The shoulder of a 30 kg robot arm joins a vertical turning joint to a horizontal one; 150 a year. Datum: the centre of the front face, on the horizontal axis. The horizontal joint enters here: a Ø215 case seated 76 mm deep, with twelve M10 screws on Ø192 from 15°, a Ø156 motor behind it, and cables to 295 mm.

The vertical axis crosses 165 mm behind the datum. The lower joint's flange meets the housing 140 mm below the horizontal axis, with a Ø195 spigot standing 9 mm in and eight M10 screws on Ø168 from 22.5°. Its eight M12 screws, in line on Ø104, must be driven through the empty housing. A Ø244 cap with 11 mm room inside closes the rear with four M4 screws on Ø231 from 45°. Cables up to 9 mm pass from below to the rear. Each joint peaks at 2,000 N m, in dust and splashes.

Two large joints at right angles, with cables passing between them, ask for a hollow T. At 150 a year a sand casting in A356 round one core gives that shape without a die; only seats and holes are machined.

The barrel is Ø244 with 7 mm walls. Between its inside, Ø230, and the Ø156 motor there are 37 mm. The neck's rim stands 12 mm into the barrel, so where the cables turn over it to the rear they have 25 mm, enough for their 9 mm. At 290 mm long, with the cap's 11 mm, it holds the last cable bend.

The joint bolts to an inner ring 22 mm thick, so the M10 threads run right through it. Torque loads each screw with 2,000 / 0.096 / 12 = 1.7 kN. The neck is Ø240 and ends in a rim 37 mm deep with a Ø128 bore. There the worst screw sees about 4 x 2,000 / (8 x 0.168) = 6 kN from bending.

Eight Ø20 holes in the crown, opposite the neck, let a long key reach the M12 screws. Soft flush plugs then close them against dust and splashes. The rear rim is thickened to 12 mm for the cap's threads.

The model, in FreeCAD:

```python
"""Shoulder housing. The origin is the centre of the front face; z points forward out of it, along the horizontal axis, and x points down, along the neck."""

import math
import FreeCAD as App
import Part
from FreeCAD import Vector

SEAM, WALL, RIM = 3, 7, 12
CAP_T = 14
CAP_SCREW_IN = 6.5
CLAMP_POCKET = (16, 4, 6)  # cast into the seats for the mill's clamps: width, reach and depth
LEAD_IN = 0.8
PLAY = 0.06

# Main joint
MOUTH, HUB = 215, 195
OUT_Z, OUT_BOLTS = 12, (104, 8)
CASE_BOLTS = (192, 12, 10)
SEAT_Z, SLEEVE_D = (76, 98), 156
RIM_BOLTS, RIM_BORE, RIM_T = (168, 8, 10), 128, 37

# Shoulder
D, LENGTH, NECK_AT = 244, 290, 165
NECK_D, NECK_OUT = 240, 140
ACCESS_D = 20  # in the shoulder's crown, over the screws of J1's flange
PITCH = {4: 0.7, 10: 1.5}

HERE = App.Placement()


def circle_of(pcd, count, start=0):
    angles = [math.radians(start + 360 * k / count) for k in range(count)]
    return [Vector(pcd / 2 * math.cos(a), pcd / 2 * math.sin(a), 0) for a in angles]


def bolt_circle(bolts):
    return circle_of(bolts[0], bolts[1], 180 / bolts[1])


def disc(d, z0, z1, at=HERE, centre=Vector(0, 0, 0)):
    cylinder = Part.makeCylinder(d / 2, z1 - z0, Vector(centre.x, centre.y, z0))
    return cylinder.transformed(at.toMatrix())


def bore(shape, d, depth, at=HERE):
    lead_in = Part.makeCone(d / 2, d / 2 + LEAD_IN, LEAD_IN, Vector(0, 0, -LEAD_IN))
    return shape.cut(disc(d, -depth, 0, at)).cut(lead_in.transformed(at.toMatrix()))


def tapped(shape, places, m, z, depth, at=HERE):
    """Blind tapped holes, down from the height z."""
    pitch = PITCH[m]
    for p in places:
        shape = shape.cut(disc(m, z - depth, z + 0.5, at, p))
        shape = shape.cut(disc(m - pitch, z - depth - 2 * pitch, z, at, p))
    return shape


# The mouth of the housing's neck, z pointing out of it
neck = App.Placement(Vector(NECK_OUT, 0, -NECK_AT), App.Rotation(Vector(0, 1, 0), 90))
rear_of = App.Placement(Vector(0, 0, -LENGTH), App.Rotation(Vector(1, 0, 0), 180))
recess_depth = OUT_Z - SEAM
ring_bore = SLEEVE_D + 4

# The outside of the T-housing
skin = disc(D, -LENGTH, 0).fuse(disc(NECK_D, -NECK_OUT, 0, neck))

# The room inside the T-housing, reaching out of its rear mouth
front, rear = -SEAT_Z[1], CAP_T - LENGTH
core = disc(NECK_D - 2 * WALL, -NECK_OUT, 0, neck)
core = core.common(Part.makeBox(2 * D, 2 * D, front - rear - 4, Vector(-D, -D, rear + 2)))
core = core.fuse(disc(D - 2 * WALL, rear, front))
core = core.cut(disc(NECK_D - WALL, -RIM_T, 1, neck))
core = core.fuse(disc(D - 2 * RIM, -LENGTH - 12, rear + 1))
housing = skin.cut(core)

# The mouth that takes a joint cartridge
housing = bore(housing, MOUTH, SEAT_Z[0])
housing = housing.cut(disc(ring_bore, -SEAT_Z[1] - 1, 0))
width, reach, depth = CLAMP_POCKET
for p in circle_of(ring_bore + 2 * reach - width, 4):
    housing = housing.cut(disc(width, -SEAT_Z[0] - depth, 1 - SEAT_Z[0], HERE, p))
for p in bolt_circle(CASE_BOLTS):
    housing = housing.cut(disc(CASE_BOLTS[2], -SEAT_Z[1] - 1, 0.5 - SEAT_Z[0], HERE, p))

# Cap screws, seen from behind the housing
housing = tapped(housing, circle_of(D - 2 * CAP_SCREW_IN, 4, 45), 4, 0, 8, rear_of)

# The rim that bolts to an output flange
housing = bore(housing, HUB + PLAY, recess_depth, neck)
housing = housing.cut(disc(RIM_BORE, -RIM_T - 1, 0, neck))
housing = tapped(housing, bolt_circle(RIM_BOLTS), RIM_BOLTS[2], -recess_depth, 2 * RIM_BOLTS[2] + 1.5, neck)

# Access holes through the crown, opposite the neck
crown = -NECK_OUT - D / 2
for p in bolt_circle(OUT_BOLTS):
    housing = housing.cut(disc(ACCESS_D, crown - 0.5, crown + 3 * ACCESS_D / 2, neck, p))

result = housing.removeSplitter()
Part.show(result)
```
